A round stool cushion needs its outer skin. It should look like leather, wipe clean and show no seam.

- The foam pad is 392 mm across and 43 mm high above its board, flat over the middle 140 mm and curving down to an upright side. It also wraps the board's edge, with a lower corner rounded to 8 mm radius.
- The board is plywood, 372 mm across and 12 mm thick. Underneath, from 326 mm diameter outward, it is recessed 1.65 mm for the skin's edge and its staples, whose crowns are 0.65 mm thick.
- Nothing may stand below the board's underside.
- People slide on and off it every day, indoors, for ten years.
- 2,000 a year, fitted by upholsterers.

With no seam allowed, the skin has to be one flat disc that stretches to the pad's shape. I choose leather-look coated fabric, 1 mm thick: it stretches, wipes clean, and with a 0.65 mm staple crown exactly fills the 1.65 mm recess.

The disc is cut 550 mm across. Measured over the pad, 503 mm reaches the finished edge; the rest, about 23 mm all round, is there to pull on and is trimmed off afterwards. The upholsterer pulls it over the padded board, works the fullness down past the side, and gathers it in pleats underneath, where nobody sees them. After stapling, the edge is trimmed to a 328 mm circle. That leaves about 22 mm of fabric on the wood for the staples to hold, and keeps the edge 1 mm clear of the recess's inner wall. Pleats are thicker than a single layer: a fold is three layers, and with the staple's crown 3.65 mm, which would stand 2 mm below the board. Spreading them is not enough, because the fabric's edge is half as long again as the circle it is gathered into. So the two spare layers of each fold are cut out from the edge of the fabric to the edge of the board, and the cut sides are butted and stapled as a single layer. The cut-out ends blunt, not in a point: at the board's edge the fabric still measures 459 mm across against the board's 372 mm, so the cut-out must be about half as wide there as at the 328 mm circle. Past the board's edge the foam gives way to what fold is left. The finished seat is 394 mm across. The padded board is its own forming tool.

The part in CadQuery (millimetres):

```python
"""Cover."""

import cadquery as cq

SEAT_D, CROWN_D, COVER_T = 394, 140, 1
FOAM_D, FOAM_H, FOAM_ROUND = SEAT_D - 2 * COVER_T, 43, 8
WRAP_D = 328  # the cover's inner edge under the board
BOARD_T = 12
STAPLE_T = 0.65
REBATE_H = COVER_T + STAPLE_T
SKIRT_H = BOARD_T - REBATE_H


def cushion(grow):
    """The foam's dome from z = 0 up, on its skirt below, all grown by grow."""
    r = FOAM_D / 2 + grow
    bottom = -(SKIRT_H + grow)
    corner = FOAM_ROUND + grow
    return (
        cq.Workplane("XZ")
        .moveTo(0, bottom)
        .lineTo(r - corner, bottom)
        .tangentArcPoint((r, bottom + corner), relative=False)
        .lineTo(r, 0)
        .ellipseArc(r - CROWN_D / 2, FOAM_H + grow, 0, 90)
        .lineTo(0, FOAM_H + grow)
        .close()
        .revolve(360, (0, 0, 0), (0, 1, 0))
    )


wrap_opening = cq.Workplane("XY").circle(WRAP_D / 2).extrude(-2 * BOARD_T)

cover = cushion(COVER_T).cut(cushion(0)).cut(wrap_opening)

result = cover
```
